A 70 mm dress-pack conduit circles the rear of a robot's turning head and needs a support at two places on the rim. Design one support that serves both.

Take the lower of two M6 threads in a vertical flat on the rim as datum: x outward, y along the rim, z up. The second thread is at z = 22. The rim's top is at z = 40. By x = −46 the head has risen to about z = 49, and further in it climbs steeply to 87. That holds at y = 0: the rim is round, 456 mm across, and the climb curves away with it. At one of the two places it curves away less, and its wall stands at x = −71 where y = 119.

The conduit's saddle sits on a level face at z = 59. Its two M6 screws are at (x, y) = (50.2, 107.5) and (−46.2, 68.5), and its feet are 45 mm wide. Allow 200 N from the conduit in any direction. Weld spatter and knocks are normal. We build 800 a year.

One saddle screw lies outside the rim and the other inside it, so the seat has to pass over the head. A single 6 mm steel plate, laser-cut and bent once, does it: a 40 mm wide leg on the flat, and a shelf on top. The shelf's underside is at z = 53, which clears the rim by 13 mm and the rise behind it by about 3.

The shelf reaches 144 mm along the rim from the leg's middle to carry both feet of the saddle. Next to the leg it is cut back, so the bend is a plain strip.

The conduit's load sits 88 mm to the side of the leg and 82 mm above the middle of its two screws, so in the worst direction its lever is 120 mm. It twists the joint with 200 × 0.12 = 24 N m, or 1.1 kN on each of two screws 22 mm apart, and 1.2 kN with their share of the load itself. An M6 screw of class 12.9 clamps with about 14 kN, which at a friction of 0.12 holds 1.7 kN. The saddle's threads are tapped straight through the 6 mm plate, so no loose nuts are needed above the head.

The model, in FreeCAD:

```python
"""Conduit shelf. On the head's rim: x outward, y along the rim, z up from the floor, so the lower thread is at z = 258."""

import math

import FreeCAD as App
import Part
from FreeCAD import Vector

CLEARANCE = {3: 3.4, 4: 4.5, 5: 5.5, 6: 6.6, 8: 9, 10: 11, 12: 13.5, 16: 17.5, 20: 22}

BRACKET_T, BRACKET_BEND = 6, 6
CONDUIT_D = 70
SADDLE_HOLE = 17
SHELF_Z = 317
SHELF_LEG, SHELF = (40, 248), [(-20, 14, 0), (26, 14, 2), (26, -47, 8), (119, -68, 8), (146, 56, 8), (40, 76, 8), (-20, 44, 8)]  # wide and foot of the leg; outline along and out from the rim
SHELF_CLAMP = (88, 2, -22)  # along the rim, out, turned

SHELF_SCREWS = [(0, 258), (0, 280)]


def rounded(corners):
    """A polygon of (x, y) corners; a third number rounds that corner."""
    points = [Vector(corner[0], corner[1], 0) for corner in corners]
    bends = []
    for i, point in enumerate(points):
        radius = corners[i][2] if len(corners[i]) > 2 else 0
        if not radius:
            bends.append((point, None, point))
            continue
        before = (points[i - 1] - point).normalize()
        after = (points[(i + 1) % len(points)] - point).normalize()
        half = before.getAngle(after) / 2
        setback = radius / math.tan(half)
        middle = point + (before + after).normalize() * (radius / math.sin(half) - radius)
        bends.append((point + before * setback, middle, point + after * setback))
    edges = []
    for i, (start, middle, end) in enumerate(bends):
        edges.append(Part.LineSegment(bends[i - 1][2], start).toShape())
        if middle:
            edges.append(Part.Arc(start, middle, end).toShape())
    return Part.Face(Part.Wire(edges))


profile = rounded([
    (0, SHELF_LEG[1]),
    (0, SHELF_Z, BRACKET_BEND + BRACKET_T),
    (32, SHELF_Z),
    (32, SHELF_Z - BRACKET_T),
    (BRACKET_T, SHELF_Z - BRACKET_T, BRACKET_BEND),
    (BRACKET_T, SHELF_LEG[1]),
])
profile.Placement = App.Placement(Vector(0, SHELF_LEG[0] / 2, 0), App.Rotation(Vector(1, 0, 0), 90))
leg = profile.extrude(Vector(0, -SHELF_LEG[0], 0))

outline = rounded([(out, along, r) for along, out, r in SHELF])
outline.translate(Vector(0, 0, SHELF_Z - BRACKET_T))
shelf = leg.fuse(outline.extrude(Vector(0, 0, BRACKET_T))).removeSplitter()

holes = [Part.makeCylinder(CLEARANCE[6] / 2, BRACKET_T + 2, Vector(-1, y, z), Vector(1, 0, 0)) for y, z in SHELF_SCREWS]

along, out, turned = SHELF_CLAMP
angle = math.radians(-turned)
for reach in (-CONDUIT_D / 2 - SADDLE_HOLE, CONDUIT_D / 2 + SADDLE_HOLE):
    spot = Vector(out + reach * math.cos(angle), along + reach * math.sin(angle), SHELF_Z - BRACKET_T - 1)
    holes.append(Part.makeCylinder(6 / 2, BRACKET_T + 2, spot))

result = shelf.cut(holes)
Part.show(result)
```
